- A folding rest under the lower edge of a busbar, on one side of a bending die.
- Datum: its pivot axis; forward is toward the bar.
- Pivot: 8 mm journal, 2.7 mm long between a shoulder and a screw head, with a wave washer that needs 0.7 mm of it. The shoulder is 3 mm out from the supporting leg.
- Leg: upright, 20 mm wide and 5 mm thick, centred on the pivot. Its lower end is rounded about the pivot, at 10 mm radius.
- Bar: rests anywhere from the die's face, 31 mm forward, to a fixed post, 68 mm forward.
- It must stay level under load without a clamp, and fold up behind the die's face by hand. A 20 mm stud stands 96 mm above the pivot.
- Feet lie 16 mm below the pivot.
- Load: 50 N, at worst at the post.
- Copper chips and scraping; 3,000 a year.

The finger must resist turning down yet be free to turn up, so a bent tab does the work of a clamp. It reaches behind the leg with 0.15 mm of play. Load on the tip draws the tab forward against the leg's rear edge, while folding moves it away.

At the post, 50 N x 68 mm = 3.4 N m, and the tab's top edge, 9 mm above the pivot, takes about 380 N. That bends the 10 x 2 mm tab to roughly 400 MPa. Mild steel would yield, so I use C45, laser cut, bent, hardened and blackened. Hardness also resists the scraping bar.

The plate is 2 mm thick, which leaves the washer its 0.7 mm. It reaches 87 mm forward, past the post's nose. It is 18 mm high at the pivot, and its lower edge curves up to a 4 mm tip, where there is little bending. The 8.2 mm hole turns freely on the journal. Folded up 81 degrees, the finger stops against the stud.

The part in build123d (millimetres):

```python
"""Near finger, drawn on its side: the pivot is the z axis, x points forward and y up, and the leg is on the +z side."""

from build123d import *

LEG_W = 20
FINGER_L, FINGER_H, FINGER_TIP, FINGER_FLAT, FINGER_T, FINGER_R = 87, 18, 4, 20, 2, 3
FINGER_HOLE = 8.2
TAB_H = 10
TAB_L = 10.3
TAB_AT = LEG_W / 2 + 0.15


def finger_plate():
    """The finger's flat part, about its screw."""
    top, root = FINGER_H / 2, FINGER_R - TAB_AT
    with BuildSketch() as plate:
        with BuildLine():
            edge = Polyline((FINGER_L, top - FINGER_TIP), (FINGER_L, top), (root, top), (root, -top), (FINGER_FLAT, -top))
            TangentArc(edge @ 1, edge @ 0, tangent=(1, 0))
        make_face()
        fillet(plate.vertices().group_by(Axis.X)[-1], 1)
        Circle(FINGER_HOLE / 2, mode=Mode.SUBTRACT)
    return plate.sketch


hand = 1

with BuildPart() as finger:
    extrude(finger_plate(), FINGER_T, dir=(0, 0, -1))
    with BuildSketch(Plane.XZ.offset(-FINGER_H / 2)):
        with BuildLine():
            bend = CenterArc((FINGER_R - TAB_AT, FINGER_R), FINGER_R + FINGER_T / 2, 270, -90)
            Line(bend @ 1, (-TAB_AT - FINGER_T / 2, TAB_L - FINGER_T))
        trace(line_width=FINGER_T)
    extrude(amount=TAB_H, dir=(0, -1, 0))
    if hand < 0:
        mirror(about=Plane.XY, mode=Mode.REPLACE)

result = finger.part
```
